A small robot car has a lower and an upper plate, 30 mm apart. One shape must serve as both; 40,000 a year. Positions in mm from the plate's centre, X along the car:

- M3 screws into spacers at (±98.5, ±50) and (0, ±56).
- Upright tongues, 11 x 3 in section, at (±37, ±27.7) and (±37, ±49.5). Their 15 mm wide heads bear from below.
- Wheels 66 across, axles at x = ±57, inner faces at y = ±54.
- Slotted discs, 24 across and 2.5 thick, at (±57, ±22), dip 0.5 into the lower plate. Light barriers stand round them, with M3 screws 11 to either side.
- Battery holder on the upper plate: two M3 screws 44 apart.
- Two bundles of leads, 2.4 square, rise at (1.2, -21.7) and (-1.2, 21.7).
- A cable tie, 2.5 x 1, holds the leads to the lower plate through holes at (±3.4, 0).
- Load: 10 N resting, and a 30 N thumb push anywhere between the spacers.
- The wiring below must stay visible, and the faces must arrive unscratched.

The wiring must show, so I choose clear acrylic, laser-cut from masked sheet; the film protects it in the post.

The plate is 100 wide between the wheels, 4 mm clear of each tyre. Ears 34.5 long reach out between the wheels to carry the middle spacers. The end wings start at x = 94, 4 mm beyond the tread's furthest point.

Tongue slots are 12 x 3.4. The width takes up scatter in sheet thickness. The length puts the rounds in the slots' corners beyond the edges of a centred tongue; in slots 11.4 long, they would stop tongues of sheet over 3.2 thick. The heads still bear on 1.5 mm at each end. The outer ones are open notches in the edge. A cross at each disc gives it a 7 mm wide slot and leaves room for the light barrier. The holder uses two of the barrier holes, at y = 33 and -11, which are 44 apart.

The highest stress is at the crosses, where 27 mm is left in each half. A 30 N push at the edge between spacers gives 30 x 98.5/4 / (27 x 3²/6) = 18 MPa at 3 mm thick. Holes double that, to about half of acrylic's strength. Beside a corner spacer, the same push bends the lower plate out from its tongues and gives up to 30 x 41/(27 x 3²/6) = 30 MPa, or about 60 at the holes. That is below acrylic's 70, with little in hand.

Square inside corners would not pass. Cut sharp, those of the crosses would at least triple the 30 MPa, to 90 or more, and a push beside a corner spacer could start a crack there. So the crosses' inside corners are rounded to 1 mm, and all others to at least 0.5 mm.

For an opening in a bent plate, the handbook factor on the stress of the full width is about 1 + 0.8 x √(half-width, or depth of a notch / corner radius). The crosses' corners, 44.5 from the spacer, then take 30 x 44.5/(50 x 3²/6) x (1 + 0.8 x √(7.25/1)) = 56 MPa. Those of the notches, 55.5 away and 2.2 deep, take 30 x 55.5/(50 x 3²/6) x (1 + 0.8 x √(2.2/0.5)) = 59 MPa. Both are about the level of the holes, with as little in hand.

CAD program (build123d, mm):

```python
"""Deck."""

from build123d import *

SIDES = (1, -1)
SHEET = 3
SLOT_PLAY = 0.4
CORNER_R, CROSS_R = 0.5, 1  # on inside corners: square ones would start cracks
DECK_L, DECK_W, WAIST_W = 255, 149, 100
WING_X, WING_R, EAR_R = 94, 1, 0.5
BUMPER_POINTS = ((120.5, 47.5), (109.5, 67))  # where the bumper's arcs meet
EAR_L = 34.5
NOTCH_DEPTH = 2
M3_CLEAR, SMALL_HOLE, EAR_HOLE = 3.4, 2.8, 3.8
CORNER_POST, MIDDLE_POST_Y = (98.5, 50), 56
EAR_HOLE_AT = (7, 69.5)
EAR_SLOT, EAR_SLOT_Y = (14.5, 4), 48.5
BUMPER_HOLES = ((124, 7), (116, 47), (109.3, 58.8))
BUMPER_SLOT_W, BUMPER_SLOT_END = 4, (115.5, 31)
WING_SLOT = ((114.3, 38), (100.2, 63.3))
ROUND_OPENING, ROUND_OPENING_X = 20, 97.5
WINDOW, WINDOW_X, WINDOW_Y, WINDOW_PITCH = (8.5, 4.2), 93.3, 17.4, 7.8
WINDOWS_FRONT, WINDOWS_REAR = 4, 3
MIDDLE_WINDOW_AT = (1, 21.7)
CROSS_AT, CROSS_L, CROSS_W, CROSS_ARM = (57.5, 22), 20, 14.5, 7
SENSOR_HOLE_PITCH = 11
BOARD_HOLES = ((85.5, 43), (85.3, 5.1), (55, 42.5), (36.7, 5.1), (-83.3, 45), (-88.7, 45))  # each on both sides
TIE_HOLE_X = 3.4
CENTRE_HOLES_X = (32.6, 25.6, TIE_HOLE_X, -TIE_HOLE_X, -75.6)
EDGE_HOLE_AT = (-12, 45.4)
TAB_W = 11
CASE_T = 18.8
MOUNT_X = -20
WHEELBASE = 114
CASE_OUT_Y = WAIST_W / 2 - NOTCH_DEPTH
CASE_IN_Y = CASE_OUT_Y - CASE_T
TAB_X = WHEELBASE / 2 + MOUNT_X
POSTS = [*((sx * CORNER_POST[0], sy * CORNER_POST[1]) for sx in SIDES for sy in SIDES), *((0, sy * MIDDLE_POST_Y) for sy in SIDES)]


def both_sides(*points):
    return [(x, side * y) for x, y in points for side in SIDES]


def four_corners(*points):
    return both_sides(*((side * x, y) for x, y in points for side in SIDES))


with BuildPart() as deck:
    with BuildSketch() as outline:
        with BuildLine():
            (x, y), flank = BUMPER_POINTS
            nose = ThreePointArc((x, -y), (DECK_L / 2, 0), (x, y))
            shoulder = TangentArc((x, y), flank, tangent=nose % 1)
            wing = TangentArc(flank, (WING_X, DECK_W / 2), tangent=shoulder % 1)
            mirror([shoulder, wing], Plane.XZ)
            Line((WING_X, DECK_W / 2), (WING_X, -DECK_W / 2))
        make_face()
        mirror(about=Plane.YZ)
        Rectangle(2 * WING_X, WAIST_W)
        Rectangle(EAR_L, DECK_W)
        for x, radius in ((WING_X, WING_R), (EAR_L / 2, EAR_R)):
            fillet([outline.vertices().sort_by_distance(corner)[0] for corner in four_corners((x, WAIST_W / 2), (x, DECK_W / 2))], radius)
        # notches and slots for the T-tabs, with their rounds beyond the tabs' edges
        with Locations(*four_corners((TAB_X, CASE_OUT_Y + SHEET / 2))):
            RectangleRounded(TAB_W + 2 * CORNER_R, SHEET + SLOT_PLAY, CORNER_R, mode=Mode.SUBTRACT)
        with Locations(*four_corners((TAB_X, CASE_IN_Y - SHEET / 2))):
            RectangleRounded(TAB_W + 2 * CORNER_R, SHEET + SLOT_PLAY, CORNER_R, mode=Mode.SUBTRACT)
        # crosses for the encoder discs and their light barriers
        with Locations(*four_corners(CROSS_AT)):
            RectangleRounded(CROSS_L, CROSS_ARM, CROSS_R, mode=Mode.SUBTRACT)
            RectangleRounded(CROSS_ARM, CROSS_W, CROSS_R, mode=Mode.SUBTRACT)
        # bumper slots
        for side in SIDES:
            with Locations((side * BUMPER_SLOT_END[0], 0)):
                SlotCenterToCenter(2 * BUMPER_SLOT_END[1], BUMPER_SLOT_W, rotation=90, mode=Mode.SUBTRACT)
        for start, end in zip(four_corners(WING_SLOT[0]), four_corners(WING_SLOT[1])):
            SlotCenterPoint((Vector(start) + Vector(end)) / 2, end, BUMPER_SLOT_W, mode=Mode.SUBTRACT)
        # windows and round openings for cables
        for side, count in zip(SIDES, (WINDOWS_FRONT, WINDOWS_REAR)):
            with Locations(*both_sides(*((side * WINDOW_X, WINDOW_Y + k * WINDOW_PITCH) for k in range(count)))):
                RectangleRounded(*WINDOW, CORNER_R, mode=Mode.SUBTRACT)
            with Locations((side * ROUND_OPENING_X, 0)):
                Circle(ROUND_OPENING / 2, mode=Mode.SUBTRACT)
        with Locations(*both_sides(MIDDLE_WINDOW_AT)):
            RectangleRounded(*WINDOW, CORNER_R, mode=Mode.SUBTRACT)
        with Locations(*both_sides((0, EAR_SLOT_Y))):
            RectangleRounded(*EAR_SLOT, CORNER_R, mode=Mode.SUBTRACT)
    extrude(amount=SHEET)
    sensor_holes = four_corners(*((CROSS_AT[0], CROSS_AT[1] + side * SENSOR_HOLE_PITCH) for side in SIDES))
    centre_holes = [(x, 0) for x in (*CENTRE_HOLES_X, CROSS_AT[0], -CROSS_AT[0])]
    with Locations(*POSTS, *sensor_holes, *centre_holes, *both_sides(*BOARD_HOLES)):
        Hole(M3_CLEAR / 2)
    with Locations(*four_corners(*BUMPER_HOLES), *both_sides(EDGE_HOLE_AT)):
        Hole(SMALL_HOLE / 2)
    with Locations(*four_corners(EAR_HOLE_AT)):
        Hole(EAR_HOLE / 2)

result = deck.part
```
